A springy, grounded copper foil inside a proximity switch must never touch the metal barrel round it, which sits at the machine's potential. Taking the foil's front edge as datum, the foil is 15.5 mm long and 8.6 mm across with a lengthwise gap; the barrel's bore is 9 mm, a plastic cap ends 3 mm ahead of the datum, and the insulation is slid on from the front over a 7.35 mm core before everything is pushed into the barrel and cast in resin. At 200,000 a year, it works from -25 to +70 °C.

Only 0.2 mm a side lies between foil and barrel, and part of that must stay free for sliding in and for resin. A polyester tube with a 0.075 mm wall is 8.75 mm outside and leaves 0.125 mm a side.

The tube is closed all round. The foil springs out against it, so the foil keeps its 8.6 mm diameter and cannot reach the barrel through a seam.

It is 18.5 mm long, which covers the foil and 1.5 mm beyond each edge, where bare copper would otherwise face the bore. Its front end stays 1.5 mm clear of the cap. Plain lengths are cut from spiral-wound PET tube, and the 8.6 mm bore passes easily over the core.

CAD program (OpenSCAD, mm):

```openscad
// Insulating sleeve. Its front end is at z = 0, 1.5 mm ahead of the foil's front edge; z runs rearward.

$fn = 96;

shield_l = 15.5;
shield_r = 4.25;
shield_t = 0.05;
sleeve_t = 0.075;  // the foil springs out against this closed sleeve, not the barrel
sleeve_lap = 1.5;
sleeve_id = 2 * (shield_r + shield_t);
eps = 0.01;

module sleeve() {
    length = shield_l + 2 * sleeve_lap;
    difference() {
        cylinder(r = sleeve_id / 2 + sleeve_t, h = length);
        translate([0, 0, -eps])
            cylinder(r = sleeve_id / 2, h = length + 2 * eps);
    }
}

sleeve();
```
